Under a model submarine's tail, one part carries the rudder's lower bearing and the dive planes' shaft. Positions are forward of the rudder's axis and below the hull's axis.

- Bonded into a tail cone whose radius is 36 mm at 68 forward and 56.5 mm at 100.
- Rudder bush: 3.9 mm shank, upright, its flange resting at 54 below. The rudder turns above it, with its nose 3 mm ahead of the axis.
- Plane bush: 5.96 mm across, lying athwart at 30 forward, 42.5 below, with 10 mm of seat between the planes.
- The planes turn ±25° and need stops just beyond that. Their flat undersides lie 3 mm below the bush's axis and start 6.3 mm off centre.
- A propeller of 25 mm radius turns above, on the hull's axis. The keel starts at 55 forward, 61.7 below. The floor is 73.7 below.
- Loads: 2 N upward on each plane. If the planes jam, their rod pulls fore and aft with 75 N, 57 mm off centre.
- Fresh water. One a year.

Two bearings at right angles, a streamlined plate and a glued root in one piece suit powder printing, and a single part pays for no mould. PA12 is tough enough for the tail, and both bearing seats are reamed because printed holes come out narrow.

The plate is 6 mm thick. A jammed rod bends it sideways with 75 × 57 = 4,275 N·mm. Ahead of the planes it is 28 mm high, which gives 26 MPa against a strength of roughly 45.

Its upper edge stays 33.5 mm below the axis, 8.5 mm clear of the propeller, and sinks up to 9 mm into the cone for the bond. The lower edge ends at 69 mm, so the boat stands on its keel. Round the plane bush a hub widens the plate to 10 mm. Ledges beside it stop the planes at 27°.

CAD program (build123d, mm):

```python
"""Skeg. Stations (x) run forward from a point 36 mm aft of the rudder's axis, y to port; heights (z) run up from the hull's axis."""

from build123d import *

DOWN = (Align.CENTER, Align.CENTER, Align.MAX)
SIDES = (1, -1)  # forward, aft
KEEL_AFT = 91
FIN_T, FIN_EDGE, FIN_HEAD_T = 6, 1.4, 8
FIN_AFT = 2
FIN_STEP_X = 40
SKEG_LOW, SKEG_HEEL_Z, SKEG_TOP = -69, -54, -33.5
SKEG = [(FIN_AFT, SKEG_LOW), (KEEL_AFT - 2, SKEG_LOW), (KEEL_AFT - 2, -61.5), (150, -61.5), (150, -55), (110, SKEG_TOP), (FIN_STEP_X, SKEG_TOP), (FIN_STEP_X, SKEG_HEEL_Z), (FIN_AFT, SKEG_HEEL_Z)]
SKEG_BOSS = (80, -50, 10.5, 10)  # station, height, radius, thickness
STOCK_X = 36
PIVOT_BUSH_D = 4
PLANE_X = 66
PLANE_Z = -42.5
PLANE_T = 3
PLANE_HUB_R = 7
PLANE_HUB_W = 10
PLANE_BUSH_D = 6
STOP_ANGLE, STOP_R, STOP = 27, 19, (7, 20, 5)  # ledges under the planes take a hand's push past their range


def rounded_outline(corners):
    """A sketch through (x, y, corner radius)."""
    with BuildSketch() as outline:
        Polygon(*[c[:2] for c in corners], align=None)
        for x, y, r in corners:
            if r:
                fillet(outline.vertices().sort_by_distance((x, y, 0))[0], r)
    face = outline.face()
    return face if face.normal_at().Z > 0 else -face


def blade(corners, thickness, edge):
    """An upright plate with rounded edges."""
    with BuildPart() as plate:
        extrude(Plane.XZ * rounded_outline(corners), thickness / 2, both=True)
        fillet([e for face in plate.faces().filter_by(Axis.Y) for e in face.edges()], edge)
    return plate.part


x, z, r, thickness = SKEG_BOSS
with BuildPart() as skeg:
    add(blade([(x, z, r) for (x, z), r in zip(SKEG, (4, 2, 0, 2, 2, 5, 2, 0, 2))], FIN_T, FIN_EDGE))
    add(blade([(FIN_AFT + 0.5, SKEG_LOW + 0.5, 4), (42, SKEG_LOW + 0.5, 2), (42, SKEG_HEEL_Z - 0.5, 2), (FIN_AFT + 0.5, SKEG_HEEL_Z - 0.5, 2)], FIN_HEAD_T, FIN_EDGE))
    with Locations(Pos(x, 0, z) * Rot(90, 0, 0)):
        Cylinder(r, thickness)
    fillet([e for face in skeg.faces().filter_by(Axis.Y).sort_by(Axis.Y) if abs(face.center().Y) > FIN_HEAD_T / 2 + 0.1 for e in face.edges()], FIN_EDGE)
    with Locations((STOCK_X, 0, SKEG_LOW)):
        Hole(PIVOT_BUSH_D / 2, SKEG_HEEL_Z - SKEG_LOW + 1)
    with Locations(Pos(PLANE_X, 0, PLANE_Z) * Rot(90, 0, 0)):
        Cylinder(PLANE_HUB_R, PLANE_HUB_W)
        Hole(PLANE_BUSH_D / 2)
    with Locations(*[Pos(PLANE_X, 0, PLANE_Z) * Rot(0, s * STOP_ANGLE, 0) * Pos(s * STOP_R, 0, -PLANE_T) for s in SIDES]):
        Box(*STOP, align=DOWN)

result = skeg.part
```
